Please design the fixed axle for the rocker that passes the closing cam's lift on to the main shaft. The trip latch swings on the same axle.

It spans two 6 mm steel side plates with 160 mm between their inner faces; each has an 18 mm hole for it. It should also hold the plates at that distance. Measured from the middle of the span, the rocker's two plates are centred 25 mm to either side and the latch at zero. All three have bronze bushes of 30 mm bore, 10 mm wide. The rocker swings 36° and the latch 41°.

With the breaker closed, the pull rod and the knee links both press the rocker upward, with 13.5 and 14 kN. That puts 13.7 kN on the axle at each rocker plate, and it may stay there for months. The latch adds up to 4 kN, roughly level. Expect 10,000 operations indoors. Yearly need: 400.

Bending decides this axle. Each rocker plate loads it 55 mm from the nearer side plate: 13.7 kN × 55 mm is 754 N m. On a 30 mm bar (2640 mm³) that makes 286 MPa, above the yield point of mild steel. I therefore take 42CrMo4 bar that is already heat-treated, and turn it without any hardening afterwards.

The body is 29.95 mm across, a running fit in the 30 mm bushes, and 160 mm long between shoulders. The shoulders set the distance of the side plates. At each end a 17.95 mm spigot enters the plate's hole, so the load goes into the plate by the spigot and not by a screw. The spigots are 5.5 mm long, 0.5 mm less than the plate, so a bolt's washer clamps the plate and not the axle's end.

Both ends are tapped M12, 24 mm deep. Round the thread the spigot keeps 140 mm², and 13.7 kN shears that at 98 MPa.

CAD program (build123d, mm):

```python
"""Rocker axle. It lies along z, with the middle of the span at z = 50."""

import math
from build123d import *

RUN = 0.05
COARSE = {3: 0.5, 4: 0.7, 5: 0.8, 6: 1, 8: 1.25, 10: 1.5, 12: 1.75, 16: 2}
CORE = {3: 2.5, 4: 3.3, 5: 4.2, 6: 5, 8: 6.8, 10: 8.5, 12: 10.2, 16: 14}
NEAR_Y = -130
FAR_Y = 30
SIDE_T = 6
AXLE_D = 30
Z = Vector(0, 0, 1)
CUT = Mode.SUBTRACT


def outline(*corners):
    """A polygon. A corner is a point, (u, v), or, if it is rounded, (point, radius) or (u, v, radius)."""
    corners = [(c, 0) if isinstance(c, Vector) else c if isinstance(c[0], Vector) else (Vector(*c[:2]), sum(c[2:])) for c in corners]
    turns = []
    for k, (point, radius) in enumerate(corners):
        back, ahead = ((corners[n % len(corners)][0] - point).normalized() for n in (k - 1, k + 1))
        half = math.radians(back.get_angle(ahead)) / 2
        leg, crown = radius / math.tan(half), radius / math.sin(half) - radius
        turns.append([point + back * leg, point + (back + ahead).normalized() * crown, point + ahead * leg] if radius else [point])
    return closed(turns)


def closed(turns):
    """The face inside a chain of corners and three-point arcs that straight lines join."""
    arcs = [Edge.make_three_point_arc(*turn) for turn in turns if len(turn) == 3]
    lines = [Edge.make_line(a[-1], b[0]) for a, b in zip(turns, turns[1:] + turns[:1]) if (a[-1] - b[0]).length > 1e-6]
    with BuildSketch() as sketch:
        make_face(arcs + lines)
    return sketch.sketch


def turn(*profile, mode=Mode.ADD):
    """Revolves corners (radius, z) about z."""
    revolve(Plane.XZ * outline(*profile), Axis.Z, mode=mode)


def shaft(start, *steps, lead=0.5):
    """A stepped shaft along z; a step is (diameter, where it ends). lead is the chamfer of both ends, or one for each."""
    corners = []
    for (d, end), begin in zip(steps, [start] + [s[1] for s in steps]):
        corners += [(d / 2, begin), (d / 2, end)]
    (r0, z0), (r1, z1), (first, last) = corners[0], corners[-1], lead if isinstance(lead, tuple) else (lead, lead)
    turn((0, z0), (r0 - first, z0), (r0, z0 + first), *corners[1:-1], (r1, z1 - last), (r1 - last, z1), (0, z1))


def aim(point, way):
    return Location(Plane(Vector(point), z_dir=way))


def tap(d, *points, along=Z, depth):
    """Blind threads; the core hole goes on for two and a half pitches and ends in the drill's point."""
    r, end = CORE[d] / 2, depth + 2.5 * COARSE[d]
    with BuildPart(mode=Mode.PRIVATE) as hole:
        turn((0, 0), (d / 2, 0), (d / 2, depth), (r, depth), (r, end), (0, end + 0.6 * r))
    add([aim(point, along) * hole.part for point in points], mode=CUT)


d = AXLE_D - RUN
spigot = 18
out = (SIDE_T - 0.5, SIDE_T - 0.5)
screw = 12

near, far = -NEAR_Y + out[0], -FAR_Y - out[1]
with BuildPart() as part:
    shaft(far, *([(spigot - RUN, -FAR_Y), (d, -NEAR_Y), (spigot - RUN, near)] if spigot else [(d, near)]))
    if screw:
        tap(screw, (0, 0, far), depth=screw + 12)
        tap(screw, (0, 0, near), along=-Z, depth=screw + 12)

result = part.part
```
